This beam spans the bridge of a dispensing machine and holds its left-to-right axis. 100 a year, indoors.

Datum: middle of the beam's top front edge; heights are downward.
- Front: the axis base, 100 mm high and flush with the top, has M4 screws at x -160, 24 and 165, at heights 6 and 94. They reach 10.5 mm past its back. Two 4 mm dowels at x -118 and 122, height 94, locate it.
- Back: two end caps, 30 mm wide, centred at x ±184, each with M5 threads 9 mm either side of its middle at heights 29 and 59, and a 4 mm dowel at height 44.
- Top: a cable tray, screwed down at x 0 and ±150.
- Walls stand at x ±227.

The head weighs 40 N, taken 142 mm in front of the beam. At mid-span the nozzle may dip 0.05 mm.

The load hangs far in front, so the beam twists more than it bends. A 100 x 15 mm aluminium bar, held at the caps 368 mm apart, turns 0.2 mrad at mid-span: 40 x 150 / 2 x 184 / (26,000 x 101,900). At the nozzle that is 0.03 mm. A 10 mm bar would give about 0.1 mm and fail.

Flat bar sawn to 400 mm reaches 1 mm past each cap. Both large faces are milled, since the axis takes its straightness from the front one.

The M4 threads go right through. The M5 screws to the caps are countersunk, so that the axis base lies flat over them. The axis dowels are pressed into the front. For the caps' dowels the back has one hole and one slot, so a small error in their spacing can't force the bar. The tray gets three M4 threads, 9 mm deep, in the top edge. The bar is anodised.

The model, in FreeCAD:

```python
"""Beam. Flat bar behind the X module; its top front edge lies on the x axis"""

import FreeCAD as App
import Part
from FreeCAD import Vector

Y = Vector(0, 1, 0)
Z = Vector(0, 0, 1)
SIDES = (-1, 1)
PITCH = {3: 0.5, 4: 0.7, 5: 0.8, 6: 1, 8: 1.25}
CORE = {3: 2.5, 4: 3.3, 5: 4.2, 6: 5, 8: 6.8}
CLEAR = {3: 3.4, 4: 4.5, 5: 5.5, 6: 6.6, 8: 9}
SUNK_HEAD = 2.24
DOWEL_L, DOWEL_PRESS, DOWEL_SLIP, DOWEL_ROOM, DOWEL_FLOAT = {3: 8, 4: 12}, {3: 2.98, 4: 3.98}, {3: 3.02, 4: 4.02}, {3: 4.5, 4: 6.5}, 2
POST_X = 184
POST_TOP = 284
CAP_H = 71
CAP_DOWEL_H = 27
BEAM_L, BEAM_H, BEAM_T = 400, 100, 15
BRIDGE_TOP = POST_TOP + CAP_H
MOUNT_V = 44
X_START = -178
X_HEIGHT = 305
X_MOUNT_US = (18, 202, 343)
X_DOWEL_US = (60, 300)
TRAY_SCREW_XS = (-150, 0, 150)


def mount_holes(us):
    return [(u, s * MOUNT_V) for u in us for s in SIDES]


def dowel_holes(us):
    return [(u, -MOUNT_V) for u in us]


CAP_SCREWS = [(s * 9, POST_TOP + z) for s in SIDES for z in (12, 42)]
BEAM_DOWELS = [Vector(s * POST_X, BEAM_T, CAP_DOWEL_H - CAP_H) for s in SIDES]


def drilled(body, points, out, d, depth):
    return body.cut([Part.makeCylinder(d / 2, depth, p, -out) for p in points])


def coned(body, points, out, d, mouth):
    return body.cut([Part.makeCone(mouth / 2, d / 2, (mouth - d) / 2, p, -out) for p in points])


def tapped(body, points, out, m, depth):
    """A blind thread, drilled three pitches deeper."""
    body = drilled(body, points, out, m, depth)
    return drilled(body, points, out, CORE[m], depth + 3 * PITCH[m])


def countersunk(body, points, out, m, depth):
    body = drilled(body, points, out, CLEAR[m], depth)
    return coned(body, points, out, CLEAR[m], SUNK_HEAD * m)


def reamed(body, points, out, d, depth):
    """A blind fit, drilled 1 deeper."""
    body = drilled(body, points, out, d, depth)
    return drilled(body, points, out, round(d - 0.2, 1), depth + 1)


def slotted(body, point, out, along, d, length, depth):
    along = Vector(along).normalize()
    end = along * (d / 2)
    side = out.cross(along) * (d / 2)
    a = point - along * (length / 2)
    b = point + along * (length / 2)
    profile = Part.Wire([
        Part.LineSegment(a - side, b - side).toShape(),
        Part.Arc(b - side, b + end, b + side).toShape(),
        Part.LineSegment(b + side, a + side).toShape(),
        Part.Arc(a + side, a - end, a - side).toShape(),
    ])
    return body.cut(Part.Face(profile).extrude(out * -depth))


def dowel_seats(body, points, out, d):
    return reamed(body, points, out, DOWEL_PRESS[d], DOWEL_L[d] / 2)


def hole_and_slot(body, pair, out, d):
    """Takes a pair of dowels: the hole locates, and the slot, which points at it, clocks."""
    hole, slot = pair
    body = reamed(body, [hole], out, DOWEL_SLIP[d], DOWEL_ROOM[d])
    return slotted(body, slot, out, slot - hole, DOWEL_SLIP[d], DOWEL_FLOAT, DOWEL_ROOM[d])


beam = Part.makeBox(BEAM_L, BEAM_T, BEAM_H, Vector(-BEAM_L / 2, 0, -BEAM_H))
beam = countersunk(beam, [Vector(s * POST_X + x, 0, z - BRIDGE_TOP) for s in SIDES for x, z in CAP_SCREWS], -Y, 5, BEAM_T)
beam = drilled(beam, [Vector(X_START + u, 0, X_HEIGHT + v - BRIDGE_TOP) for u, v in mount_holes(X_MOUNT_US)], -Y, 4, BEAM_T)
beam = dowel_seats(beam, [Vector(X_START + u, 0, X_HEIGHT + v - BRIDGE_TOP) for u, v in dowel_holes(X_DOWEL_US)], -Y, 4)
beam = hole_and_slot(beam, BEAM_DOWELS, Y, 4)
beam = tapped(beam, [Vector(x, BEAM_T / 2, 0) for x in TRAY_SCREW_XS], Z, 4, 9)

result = beam
Part.show(result)
```
